Two rocking pieces of a toy rotor, one above the other, have to tilt together, and this link couples them. Each carries a 2.4 mm ball on a 1.2 mm neck that points away from the mast; the ball centres are 9.5 mm apart. The upper piece tilts up to 20° and the lower about 11°, so both ends must swivel. The link is pushed on by hand from the side, along the necks, and must stay on while it whirls round at 3,550 rpm. Forces are light, but free play blurs the control. The yearly number is 100,000.

The link must spring over two balls and then swivel freely, which suits acetal: it is elastic and slides well. It is injection moulded as two round eyes, 4.2 mm across and 1.8 mm thick, joined by a 1.3 mm square bar.

Each socket is a sphere of 2.55 mm, so the ball has 0.15 mm of play in diameter. A full lip on both sides would be an undercut in the mould. Instead, each side has lips on two opposite quarters only, and the other side has them on the remaining two. The mould halves pass each other there and open straight, without slides.

The lips close in to about 1.8 mm, so they hold the 2.4 mm ball from both sides. A slit of 0.9 mm at the outer end of each eye lets it spread when the link is pushed on.

The part in build123d (millimetres):

```python
"""Ball link."""

from functools import cache
from build123d import *

BAR_RISE = 9.5
BALL_D = 2.4
BALL_PLAY = 0.15
EYE_D, EYE_T, EYE_GAP, LINK_W = 4.2, 1.8, 0.9, 1.3


def quarters(turn, near, far):
    """Two opposite quarters of a link's socket, between two heights."""
    with BuildPart() as body:
        with BuildSketch(Plane.XY.offset(near)):
            Circle((BALL_D + BALL_PLAY) / 2)
            with PolarLocations(0, 2, turn + 45):
                Rectangle(EYE_D, EYE_D, align=(Align.MIN, Align.MIN), mode=Mode.SUBTRACT)
        extrude(amount=far - near)
    return body.part


@cache
def make_link():
    """Each eye is split at its end, and holds its ball between two lips on either side."""
    eyes = [(0, 0), (BAR_RISE, 0)]
    with BuildPart() as link:
        with Locations(*eyes):
            Cylinder(EYE_D / 2, EYE_T)
        Box(BAR_RISE, LINK_W, LINK_W, align=(Align.MIN, Align.CENTER, Align.CENTER))
        with Locations(*eyes):
            Sphere((BALL_D + BALL_PLAY) / 2, mode=Mode.SUBTRACT)
            add([quarters(0, 0, -EYE_T), quarters(90, 0, EYE_T)], mode=Mode.SUBTRACT)
        with Locations((-EYE_D / 2, 0), (BAR_RISE + EYE_D / 2, 0)):
            Box(EYE_D, EYE_GAP, EYE_T, mode=Mode.SUBTRACT)
    return link.part


result = make_link()
```
